Cover for a nitrogen regulator, 1,500 a year: it clamps the diaphragm and houses the spring and screw that set the pressure. Heights are from the body's clamping land.

- Body: 316L, male thread M48 × 1.5 from 1.0 mm down to a shoulder 10.5 mm down.
- Clamp a loose ring, 46 mm across, top 1.6 mm up. Tightening takes 70 N m; gas lifts with 4.4 kN in a fault, when the inlet's 34 bar reaches the diaphragm.
- Stop the diaphragm's plate, 34 mm across, with its top 3.5 mm up.
- Spring button: 26.6 mm across, top 38 mm up at its highest.
- Stainless M8 setting screw, 711 N thrust. Its 11 mm collar stops 41 mm up, and a nut on it stops 48.5 mm up.
- The knob's skirt surrounds the part from 23.8 mm up: stay within 38 mm there. Lower down, a gauge stands 31 mm from the axis.
- Atmospheric pressure above the diaphragm. No gas contact in use.

Both mating threads are stainless steel, which galls on itself. The bonnet is therefore turned from brass C360 and nickel plated, which the dry side allows.

The skirt ends 1.5 mm above the body's shoulder, so all the tightening goes into the clamp: about 70 N m / (0.2 × 48 mm) = 7.3 kN. The gas's 4.4 kN in a fault still leaves 2.9 kN on the ring. At the thread relief the 54 mm skirt has a 2.8 mm wall, 450 mm², and sees 16 MPa.

Inside, each step above the clamping face is a stop or a guide. The 34.4 mm bore ends 3.5 mm up and stops the plate. The 27 mm bore guides the button and ends in a roof 41 mm up for the screw's collar. The top face, 48.5 mm up, stops the nut. Between roof and top lie 7.5 mm of M8 thread: 711 N / (π × 8 × 7.5 / 2) = 7.5 MPa.

The tower is 34 mm across, inside the knob, and its top 10 mm carry six flats, 30 mm across, for the spanner. A 2 mm side hole vents the spring's room.

CAD program (CadQuery, mm):

```python
"""Regulator bonnet. Z = 0 is the base of the regulator's body, 41 mm below its clamping land."""

from math import cos, radians
import cadquery as cq

BONNET_THREAD = (48, 1.5, 46.5)
M8 = (8, 1.25, 6.8)
BODY_H = 41
SKIRT_D, SKIRT_Z, SKIRT_TOP, TOWER_D, TOWER_Z = 54, 32, 47, 34, 52
LAND_H = 1
LEAD_IN = 0.6
FOIL_T = 0.1
SLIP_RING_T = 1.5
PLATE_D, PLATE_TOP, SPRING_ROOM_D, ROOF_Z, TOWER_TOP, BOSS_AF, BOSS_TOP = 34, 44.5, 27, 82, 79.5, 30, 89.5
VENT_D = 2
VENT_Z = 61
CLAMP_Z = BODY_H + FOIL_T
SKIRT_FLOOR_Z = BODY_H - LAND_H / 2


def rod(d, low, high):
    return cq.Workplane("XY", origin=(0, 0, low)).circle(d / 2).extrude(high - low)


def relief(thread):
    return round(1.6 * thread[1], 1)


body = (
    cq.Workplane("XZ")
    .polyline([
        (0, SKIRT_Z), (SKIRT_D / 2, SKIRT_Z), (SKIRT_D / 2, SKIRT_TOP),
        (TOWER_D / 2 + 1.5, TOWER_Z - 1), (TOWER_D / 2 + 1.5, TOWER_Z),
        (TOWER_D / 2, TOWER_Z), (TOWER_D / 2, BOSS_TOP), (0, BOSS_TOP),
    ])
    .close()
    .revolve(360, (0, 0, 0), (0, 1, 0))
)
body = body.edges(cq.selectors.NearestToPointSelector((0, 0, SKIRT_TOP))).fillet(3)
body = body.edges("<Z or >Z").chamfer(0.5)

# tightened to 70 N m
around_hex = (
    cq.Workplane("XY", origin=(0, 0, TOWER_TOP))
    .circle(TOWER_D)
    .polygon(6, BOSS_AF / cos(radians(30)))
    .extrude(BOSS_TOP - TOWER_TOP)
)

body = (
    body.cut(around_hex)
    .cut(rod(BONNET_THREAD[0], SKIRT_Z, SKIRT_FLOOR_Z))
    .cut(rod(BONNET_THREAD[0] + 0.4, SKIRT_FLOOR_Z - relief(BONNET_THREAD), SKIRT_FLOOR_Z))
    .cut(rod(BONNET_THREAD[2], SKIRT_Z, CLAMP_Z + SLIP_RING_T))
    .cut(rod(PLATE_D + 0.4, SKIRT_Z, PLATE_TOP))
)
body = (
    body.edges("%CIRCLE")
    .filter(lambda e: abs(2 * e.radius() - PLATE_D - 0.4) < 1e-3
            and abs(e.Center().z - CLAMP_Z - SLIP_RING_T) < 1e-3)
    .chamfer(LEAD_IN)
)
body = body.cut(rod(SPRING_ROOM_D, CLAMP_Z, ROOF_Z)).cut(rod(M8[0], ROOF_Z, BOSS_TOP))

vent = cq.Workplane("XZ", origin=(0, TOWER_D / 2, VENT_Z)).circle(VENT_D / 2).extrude(6)

result = body.cut(vent)
```
